In each pole of an indoor vacuum circuit breaker (-25 to 40 °C, 10,000 operations) a coil spring presses the contacts together with about 4.1 kN, and we need the seat that centres it, the same at both ends, 4,800 a year. The spring has 9 mm wire, is 48 mm outside and 30 mm inside, 98 mm long when free, and gives 225 N/mm. A 16 mm steel rod runs through it: with the contacts closed, 88 mm lie between the rod's 22 mm shoulder above and a 33 x 30 mm block below, in which the rod slides 4 mm at each operation, and the lower seat travels between two webs 64 mm apart.

The two seats share 88 mm with the spring, so their thickness sets its force. Flanges of 4 mm leave 80 mm, and (98 - 80) x 225 N/mm gives 4.05 kN.

The seat is turned and drilled from C45 bar. Its 47 mm flange carries almost the whole width of the wire. The middle of the wire lies 5 mm outside the spigot, so the flange bends there: 4,050 N x 5 mm over 91 mm of circumference is 222 N mm per mm, or 83 MPa in 4 mm of steel.

The spigot is 29 mm in diameter, which leaves 0.5 mm all round inside the coil, and 8 mm high. It also makes the middle 12 mm thick, where the upper seat has only a 22 mm shoulder to lean on. The pressure on that ring is 24 MPa.

The 16.5 mm bore lets the rod slide through the lower seat. With a plain flange face and one spigot, the part serves the upper end turned over.

CAD program (CadQuery, mm):

```python
"""Spring seat."""

import cadquery as cq

# the contact spring: 3.2 kN as the contacts touch, 4.1 kN closed
CONTACT_SPRING_WIRE = 9
CONTACT_SPRING_OUTSIDE = 48
SEAT_T = 4

edge = 0.5

result = (
    cq.Workplane("XY")
    .circle((CONTACT_SPRING_OUTSIDE - 1) / 2)
    .extrude(SEAT_T)
    .faces(">Z")
    .workplane()
    .circle((CONTACT_SPRING_OUTSIDE - 2 * CONTACT_SPRING_WIRE - 1) / 2)
    .extrude(8)
    .faces("<Z or >Z")
    .edges()
    .chamfer(edge)
    .faces(">Z")
    .workplane()
    .hole(16.5)
)
```
